Supply, earth and signal reach a tachometer's circuit board through the plastic wall of its case, each by a ring terminal under an M3 screw outside. One conducting part per wire must join the board to that terminal. From the board's rear face, the wall's inner side is at 7.6 mm and its outer side at 9.6 mm, with a 4.8 mm hole; the board is 1.6 mm thick and has a 4.9 mm hole for soldering. The wall may have a moulded pocket 4 mm deep and up to 10 mm wide inside. The screw's torque must not reach the solder, plastic must not carry the clamping force, and a 4.5 x 1.5 mm O-ring must keep spray out. 60,000 a year.

Brass conducts, solders and turns easily, and hexagon bar brings its own grip against turning. The post is turned from 8 mm hexagon bar.

A 4.8 mm tail, 1.6 mm long, fills the board's hole. Above it a round body 6.4 mm across stands on the board. Then comes 3.4 mm of the bar's hexagon, most of which sits in a matching pocket in the wall, so the screw's torque goes into the case and not into the solder.

The hexagon's end stops 1.2 mm short of the wall and squeezes the 1.5 mm O-ring by 20%. A 4.5 mm neck passes through the ring and the wall and stands 0.2 mm proud of the outside. The terminal is therefore clamped on metal, so that the joint can't loosen as the plastic creeps. A neck that is only level leaves nothing for tolerance: where the wall comes out 0.1 mm high, the terminal lands on plastic and the screw pulls at the solder. This one still stands 0.1 mm clear of such a wall.

The M3 thread for the screw is blind, since an open one lets spray creep along the screw, past the O-ring and into the case. The post is drilled 9 mm deep from its outer end, which leaves the tail closed, and tapped 7.5 mm deep. An M3 x 8 screw reaches 6.7 mm into it, through a 0.8 mm terminal and a 0.5 mm washer.

The model, in OpenSCAD:

```openscad
// Terminal post. Its neck stands proud of the case, so that the ring terminal is clamped on metal; its hexagon squeezes an O-ring against the wall.

$fn = 96;
eps = 0.01;

WALL = 2;
CASE_TOP = 58.5;
FRAME_Z = 24.5;
IRON_T = 0.8;
BOBBIN_H = 11;
BOBBIN_Z = FRAME_Z + IRON_T + 11;
BOARD_T = 1.6;
BOARD_Z = BOBBIN_Z + BOBBIN_H;
POST_D = 6.4;
POST_AF = 8;
POST_NECK = 4.5;
CORD_GAP = 1.2;

POST_HOLE = 4.9;
POST_H = CASE_TOP - BOARD_Z - BOARD_T;
POST_HEX = [3, POST_H - WALL - CORD_GAP];
POST_PROUD = 0.2; // keeps the terminal off a wall that comes out high

module terminal_post() {
    top = POST_H + POST_PROUD;

    difference() {
        union() {
            translate([0, 0, -BOARD_T])
                cylinder(d = POST_HOLE - 0.1, h = BOARD_T + eps);
            cylinder(d = POST_D, h = POST_HEX[0] + eps);
            translate([0, 0, POST_HEX[0]])
                cylinder(d = 2 * POST_AF / sqrt(3), h = POST_HEX[1] - POST_HEX[0], $fn = 6);
            translate([0, 0, POST_HEX[1] - eps])
                cylinder(d = POST_NECK, h = top - POST_HEX[1] + eps);
        }
        // M3, 7.5 deep in a blind hole, which keeps spray out
        translate([0, 0, top - 9])
            cylinder(d = 2.5, h = 9 + eps);
        translate([0, 0, top - 7.5])
            cylinder(d = 3, h = 7.5 + eps);
    }
}

terminal_post();
```
